We need a holder for two cable sockets and two proximity switches at the edge of a lift's base plate. Datum: middle of that edge, on the plate's top; x outward, y to the rear, z up.

Positions (y, z), all facing along x: M20 socket (13, 53), M16 socket (13, 25), M12 switches (−14, 18) and (−14, 78). The switches are held by nuts 18 mm across flats and read a 25 mm post at x −46, y −14 across 1.5 mm.

The base offers two M5 threads at (−20, ±15). Nut flanges, 60 mm across and 12 mm high, stand at (−33.8, ±58.4). The platform above comes down to z 94, or 90 with its buffers squeezed. During assembly a cable clip slides in along x at y 7 to 19, with its lowest point at z 77.

Allow a 100 N hand pull on the upper plug. Dry indoor use; 300 a year.

An L of 4 mm S235, laser cut and bent once, puts all four holes in one upright panel with a screwed foot. A 100 N pull at z 53 gives about 40 MPa across the panel's two lower holes, so the switch gap stays steady.

The panel is 56 mm wide, which keeps the foot clear of both nut flanges. It is 89 mm high on the switch side: enough for the upper switch's nut, and 1 mm below the lowest platform position. On the socket side it steps down to 69 mm, so the clip passes 8 mm above it. The foot is 28 mm long and stops 5.5 mm short of the post.

The lower switch hole begins under 4 mm above the bend and would be pulled oval. It is drilled after bending; the other holes are laser cut. Outer corners are rounded to 3 mm, and zinc plating protects the edges.

CAD program (FreeCAD, mm):

```python
"""Socket plate. The home switch's hole lies near the bend, and is drilled after bending."""

import math

import FreeCAD as App
import Part
from FreeCAD import Vector

CLEAR = {3: 3.4, 4: 4.5, 5: 5.5, 6: 6.6}
BASE_TOP = 85
PLATFORM_T = 40
TOP = 225
UNDER = TOP - PLATFORM_T
STROKE = 60
POST_L = 82
POST_Y = 14
POST_END = UNDER - POST_L
SHEET_T = 4
BEND_R = 4
SHEET_CORNER = 3
SMALL_M = 5
FOOT_L, FOOT_HOLE_X, FOOT_HOLE_Y = 28, 20, 15
PANEL_W, PANEL_H, PANEL_STEP_Y, PANEL_STEP_H = 56, 89, -2, 69  # the top clip goes in over the step
SWITCH_HOLE = 12.5
HOME_Z, LIMIT_Z = POST_END, POST_END + STROKE
SOCKET_Y, POWER_SOCKET_Z, ENCODER_SOCKET_Z = 13, 138, 110
SIGNAL_M = 16
POWER_M = 20


def panel_hole(y, z, d):
    return Part.makeCylinder(d / 2, SHEET_T, Vector(-SHEET_T, y, z - BASE_TOP), Vector(1, 0, 0))


def socket_plate_blank():
    """As cut and bent. Its heel lies at the origin, its foot with two screw holes toward -x."""
    def point(x, z):
        return Vector(x, -PANEL_W / 2, z)

    bend = BEND_R + SHEET_T  # the outer radius; both arcs share a centre at (-bend, bend)

    def bend_middle(r):
        return point(-bend + r * math.sqrt(0.5), bend - r * math.sqrt(0.5))

    panel = Part.makePolygon([point(0, bend), point(0, PANEL_H), point(-SHEET_T, PANEL_H), point(-SHEET_T, bend)])
    inner = Part.Arc(point(-SHEET_T, bend), bend_middle(BEND_R), point(-bend, SHEET_T)).toShape()
    foot = Part.makePolygon([point(-bend, SHEET_T), point(-FOOT_L, SHEET_T), point(-FOOT_L, 0), point(-bend, 0)])
    outer = Part.Arc(point(-bend, 0), bend_middle(bend), point(0, bend)).toShape()
    section = Part.Face(Part.Wire(panel.Edges + [inner] + foot.Edges + [outer]))
    plate = section.extrude(Vector(0, PANEL_W, 0))

    plate = plate.cut(Part.makeBox(2 * SHEET_T, PANEL_W, PANEL_H, Vector(-2 * SHEET_T, PANEL_STEP_Y, PANEL_STEP_H)))

    panel_corners = [e for e in plate.Edges
                     if e.BoundBox.ZMin > PANEL_STEP_H - 0.1 and e.BoundBox.XLength > SHEET_T / 2]
    foot_corners = [e for e in plate.Edges
                    if e.BoundBox.XMax < -FOOT_L + 0.1 and e.BoundBox.ZLength > SHEET_T / 2]
    plate = plate.makeFillet(SHEET_CORNER, panel_corners + foot_corners)

    holes = [Part.makeCylinder(CLEAR[SMALL_M] / 2, SHEET_T + 2, Vector(-FOOT_HOLE_X, j * FOOT_HOLE_Y, -1)) for j in (-1, 1)]
    for y, z, d in ((SOCKET_Y, POWER_SOCKET_Z, POWER_M + 0.3), (SOCKET_Y, ENCODER_SOCKET_Z, SIGNAL_M + 0.3), (-POST_Y, LIMIT_Z, SWITCH_HOLE)):
        holes.append(panel_hole(y, z, d))
    return plate.cut(holes)


blank = socket_plate_blank()
result = blank.cut(panel_hole(-POST_Y, HOME_Z, SWITCH_HOLE))
Part.show(result)
```
